This part closes the front of a drone's electronics bay and carries a cooling fan and a forward camera. Measure from the rear seam, the floor and the centreline. At the seam it meets a bulkhead 127 mm wide and 96 high. The frame below holds it by 2.9 mm screws at x 43, y ±31; the deck above by two more at x 53, y ±40. Cable openings continue from the neighbours: 88 wide to x 8 in the floor, 56 wide to x 28 in the roof. The 40 mm fan has holes 32 apart, its axis at height 46 and its front face at x 39. Its air leaves sideways through a rubber duct, 51 high inside and centred at height 48, that is open in front and seals on the side walls and the front wall. The camera looks out at height 86 through a 10 mm pane; its ears rest 8 mm behind the outer face, on 2.2 mm screws at y ±10. Rain must drain. 20,000 a year.

The shell has to hold fan and camera and enclose the duct in one weatherproof piece, so I mould it in PC-ABS with a 2.5 mm wall. The mould opens along the aircraft; one slide each forms the outer face of roof and floor, which has no draft, with its openings and screw holes.

The front steps out into a brow at the top, which gives the camera a flat face and room for the two upper screws. The pane sits in a 0.9 mm recess.

Five slots in the front feed the fan. A thin ring, about 38 mm in bore, runs from the front wall to the fan's face, so the fan draws outside air and not warm air from the duct. The four fan bosses stand 6.5 mm off the wall.

Nine slots on each slanting side let the air out. The lowest starts level with the duct's floor at height 22.5, so water runs out there. Frame and deck screws bite into 8.5 mm deep pilot holes in blocks joined to the front wall.

The model, in build123d:

```python
"""Nose shell. x forward, y left, z up from the floor; the rear seam is at x = 48, so x here is 48 more than in the brief."""

import math
from build123d import *

PILOT = 2.3
SMALL_PILOT = 1.75
BOSS, SMALL_BOSS = 6.4, 5.2
PILOT_DEPTH = 8.5
HATCH = (30, 88, 41)  # cable way between frame and nose: length, width, middle
BAY_H = 96
NOSE_HALF, SEAM_X, NOSE_FRONT, NOSE_WALL = 63.5, 48, 96, 2.5
NOSE_CORNERS = [(58, 63), (NOSE_FRONT, 41)]
BROW_X, BROW_W, BROW_H = 106, 100, 20
CHIN_SCREWS, BROW_SCREWS = [(91, 31), (91, -31)], [(101, 40), (101, -40)]
STACK_Z = BAY_H / 2
FAN_T = 10
FAN_P = 32
FAN_X = 77
FAN_Z = 46
DUCT_H = 51
GLASS_D = 10
GLASS_SEAT = 0.9
EYE_D = 7.5
EAR_OUT = 10
EAR_DOWN = 8
DECK_HATCH = (44, 56, 54)
ALONG_X, ALONG_Y = Plane.YZ.location, Plane.ZX.location  # sketched as (y, z) and as (z, x)


def tan(angle):
    return math.tan(math.radians(angle))


def grid(length, width, x=0, y=0):
    return [(x + i * length / 2, y + j * width / 2) for i in (1, -1) for j in (1, -1)]


def both_sides(half):
    return half + [(x, -y) for x, y in reversed(half)]


def rect(w, h, r=0, at=((0, 0),)):
    with BuildSketch() as s:
        with Locations(*at):
            RectangleRounded(w, h, r) if r else Rectangle(w, h)
    return s.sketch


def disc(d, at=((0, 0),)):
    with BuildSketch() as s:
        with Locations(*at):
            Circle(d / 2)
    return s.sketch


def outline(corners, r=0, grow=0):
    with BuildSketch() as s:
        Polygon(*corners, align=None)
        if grow:
            offset(amount=grow, kind=Kind.INTERSECTION)
        if r:
            fillet(s.vertices(), r)
    return s.sketch


def prism(sketch, start, end, draft=0, on=Location()):
    """The sketch at height start, drawn to end; it narrows on the way by the draft."""
    solids = [Solid.extrude(face, (0, 0, abs(end - start))) for face in sketch.faces()]
    solids = Compound([s.draft(s.faces().filter_by(Plane.XY, reverse=True), Plane.XY, draft) for s in solids] if draft else solids)
    return on * Pos(0, 0, start) * (solids if end > start else solids.mirror(Plane.XY))


def pad(sketch, start, end, draft=0, on=Location()):
    add(prism(sketch, start, end, draft, on))


def pocket(sketch, start, end, draft=0, on=Location()):
    add(prism(sketch, start, end, draft, on), mode=Mode.SUBTRACT)


def trim(sketch, start, end, draft=0, on=Location()):
    add(prism(sketch, start, end, draft, on), mode=Mode.INTERSECT)


def turned(profile, on=Location()):
    """The profile (radius, height) revolved about z."""
    with BuildPart() as p:
        with BuildSketch(Plane.XZ):
            Polygon(*profile, align=None)
        revolve(axis=Axis.Z)
    return on * p.part


def screw_bosses(places, root, top, small=False, on=Location()):
    """Bosses with pilot holes for thread-forming screws."""
    height = abs(top - root)
    pad(disc((SMALL_BOSS if small else BOSS) + 2 * height * tan(0.6), places), root, top, 0.6, on)
    depth = min(height, 6 if small else 9.5)
    pocket(disc(SMALL_PILOT + 0.05 if small else PILOT + 0.1, places), top, top + math.copysign(depth, root - top), 0.6, on)


PILOT_LOOK = Pos(BROW_X, 0, BAY_H - BROW_H / 2) * ALONG_X


def flat_ears(base):
    return [(s * (base / 2 + EAR_OUT), 0) for s in (1, -1)]


def windows(places, look):
    pocket(disc(GLASS_D + 0.2, places), 1, -GLASS_SEAT, on=look)
    pocket(disc(EYE_D, places), 0, -2.9, 1, look)


def hatch(size):
    return rect(size[0], size[1], 5, [(size[2], 0)])


def nose_plan(wall):
    return outline(both_sides(NOSE_CORNERS[::-1] + [(SEAM_X - 10, NOSE_HALF + 0.5)]), 6 - wall, -wall)


def nose_body(wall=0):
    """The nose with its brow; with a wall, the room in it."""
    back, brow = SEAM_X - 10, BROW_W / 2
    with BuildPart() as visor:
        pad(outline(both_sides([(BROW_X, brow), (back, brow + 2)]), 5 - wall, -wall), 0, BAY_H)
        trim(outline([(BAY_H, back), (BAY_H, BROW_X + 5), (BAY_H - BROW_H + 0.5, BROW_X + 5), (BAY_H - BROW_H - 6, back)], 0, -wall),
             -NOSE_HALF, NOSE_HALF, on=ALONG_Y)
    with BuildPart() as p:
        pad(nose_plan(wall), 0, BAY_H)
        add(visor.part)
        trim(rect(4 * NOSE_HALF, BAY_H - 2 * wall, 0, [(0, BAY_H / 2)]), SEAM_X, BROW_X + 1, 0.6 if wall else 0, ALONG_X)
    return p.part


def nose_vents():
    intake = rect(30, 2.6, 1.2, [(0, FAN_Z + 5 * k) for k in range(-2, 3)])
    exhaust = rect(11, 2.6, 1.2, [(s * 52, STACK_Z - DUCT_H / 2 + 1.3 + 5 * k) for k in range(9) for s in (1, -1)])  # the lowest drain the duct
    return [prism(intake, NOSE_FRONT + 1, NOSE_FRONT - 3, 2, ALONG_X), prism(exhaust, NOSE_FRONT - 7, SEAM_X + 12, 0.6, ALONG_X)]


with BuildPart() as p:
    add(nose_body())
    add(nose_body(NOSE_WALL), mode=Mode.SUBTRACT)
    add(nose_vents(), mode=Mode.SUBTRACT)
    pad(rect(BOSS, 9.5, 1, [(y, 5.5) for x, y in CHIN_SCREWS]), NOSE_FRONT - 1, CHIN_SCREWS[0][0] - BOSS / 2, 1, ALONG_X)
    pad(rect(BOSS, 9.5, 1, [(y, BAY_H - 5.5) for x, y in BROW_SCREWS]), BROW_X - 1, BROW_SCREWS[0][0] - BOSS / 2, 1, ALONG_X)
    pocket(disc(PILOT, CHIN_SCREWS), 0, PILOT_DEPTH)
    pocket(disc(PILOT, BROW_SCREWS), BAY_H, BAY_H - PILOT_DEPTH)
    pocket(hatch(HATCH), 0, NOSE_WALL + 1, 2)
    pocket(hatch(DECK_HATCH), BAY_H, BAY_H - NOSE_WALL - 1, 2)
    add(turned([(19.1, 0), (20.4, 0), (20.5, 6.5), (19, 6.5)], Pos(FAN_X + FAN_T, 0, FAN_Z) * ALONG_X))  # the fan draws outside air only
    screw_bosses(grid(FAN_P, FAN_P, 0, FAN_Z), NOSE_FRONT - NOSE_WALL, FAN_X + FAN_T, on=ALONG_X)
    windows([(0, 0)], PILOT_LOOK)
    screw_bosses(flat_ears(0), -NOSE_WALL, -EAR_DOWN, True, PILOT_LOOK)

result = p.part
```
